Between the motor and the gear of a robot's wrist drive we need a plate that carries the front shaft bearing and keeps gear grease out of the motor. Each arm has three such drives, so 1,200 a year.

Take heights from the gear's brim face, positive toward the gear. The brim is 80 mm across with a 60 mm bore to centre, and inside that bore the gear's underside is at 1.6. Its thin cup leaves 42 mm inside, and the wave generator begins at 16. On the other side the motor housing's 80 mm flange ends at -4, with a 68 mm spigot 1.3 high. The windings reach -3.5 and are 58.8 mm across.

The bearing is 25 x 37 x 7 with its motor face at -2.5. The oil seal is 25 x 35 x 7. Twelve M3 on 74 mm from 15° clamp everything and pass 54 N m; three more from 0° hold the drive on the bench.

The plate has to centre three things on each other: housing, bearing and gear. It is turned from 6061-T6 bar, with the bearing pocket and the gear's pilot held within 0.02 mm, and the holes are drilled on the mill.

The rim is 4 mm thick. A 68 mm recess in its motor side takes the housing's spigot, and a pilot 1.2 mm high on the other side enters the brim's bore, below the gear's underside at 1.6.

Bearing and seal would make the drive longer if they stood side by side before the gear, so they sit in a boss that rises 13 mm into the gear's cup. The boss is 41 mm across, about 0.5 mm clear of the cup all round, and ends 3 mm before the wave generator. Its wall is 2 mm at the bearing and 3 mm at the seal. The bearing lies on the motor side of the seal, so grease reaches the seal first. The web stays 1 mm clear of the windings.

The model, in CadQuery:

```python
"""Wrist bearing plate."""

import cadquery as cq

LEAD_IN = 0.5  # chamfer on pilots, bores and shaft ends
PILOT_PLAY = 0.03  # off the diameter of each spigot
BEARING_PLAY = 0.02
CLEAR = {2: 2.4, 3: 3.4, 4: 4.5, 5: 5.5, 6: 6.6, 8: 9}
PLATE_T, PLATE_RIM, PLATE_PILOT, PLATE_BOSS = 2.5, 4, 1.2, 13  # bearing plate
OIL_SEAL, SEAL_LIFT = 7, 0.5  # it stands clear of the front bearing
RING_SCREWS, RING_START = 12, 15  # on the fixed and on the output bolt circle
CASE_SCREWS = 3

front = (25, 37, 7)
seal = 35
race = 80
spline = 60
ring_screw = 3
mount_circle = 74
pilot_bore = 68


def outline(steps):
    """(radius, z) corners of a turned section from (diameter, z) or (diameter, z, chamfer)."""
    corners, points = [cq.Vector(step[0] / 2, step[1]) for step in steps], []
    for k, step in enumerate(steps):
        sides = (corners[k - 1], corners[(k + 1) % len(steps)])
        if len(step) > 2:
            points += [corners[k] + (side - corners[k]).normalized() * step[2] for side in sides]
        else:
            points.append(corners[k])
    return [(p.x, p.y) for p in points]


journal, outside, width = front
shoulder, pilot, pocket = width - PLATE_T, spline - PILOT_PLAY, outside + BEARING_PLAY
floor = shoulder + SEAL_LIFT + OIL_SEAL
bearing_plate_steps = [
    (pocket, -PLATE_T, LEAD_IN), (pilot_bore, -PLATE_T), (pilot_bore, -PLATE_RIM, 0.3), (race, -PLATE_RIM, 0.3),
    (race, 0, 0.3), (pilot, 0), (pilot, PLATE_PILOT, 0.3),
    (pocket + 4, PLATE_PILOT), (pocket + 4, PLATE_BOSS, LEAD_IN), (journal + 4, PLATE_BOSS), (journal + 4, floor),
    (seal, floor), (seal, shoulder, 0.3), (pocket, shoulder),
]

plate = (
    cq.Workplane("XZ")
    .polyline(outline(bearing_plate_steps))
    .close()
    .revolve(360, (0, 0), (0, 1))
)

mount_holes = (
    cq.Workplane("XY")
    .polarArray(mount_circle / 2, RING_START, 360, RING_SCREWS)
    .circle(CLEAR[ring_screw] / 2)
    .extrude(-PLATE_RIM)
)
case_holes = (
    cq.Workplane("XY")
    .polarArray(mount_circle / 2, 0, 360, CASE_SCREWS)
    .circle(CLEAR[3] / 2)
    .extrude(-PLATE_RIM)
)

result = plate.cut(mount_holes).cut(case_holes)
```
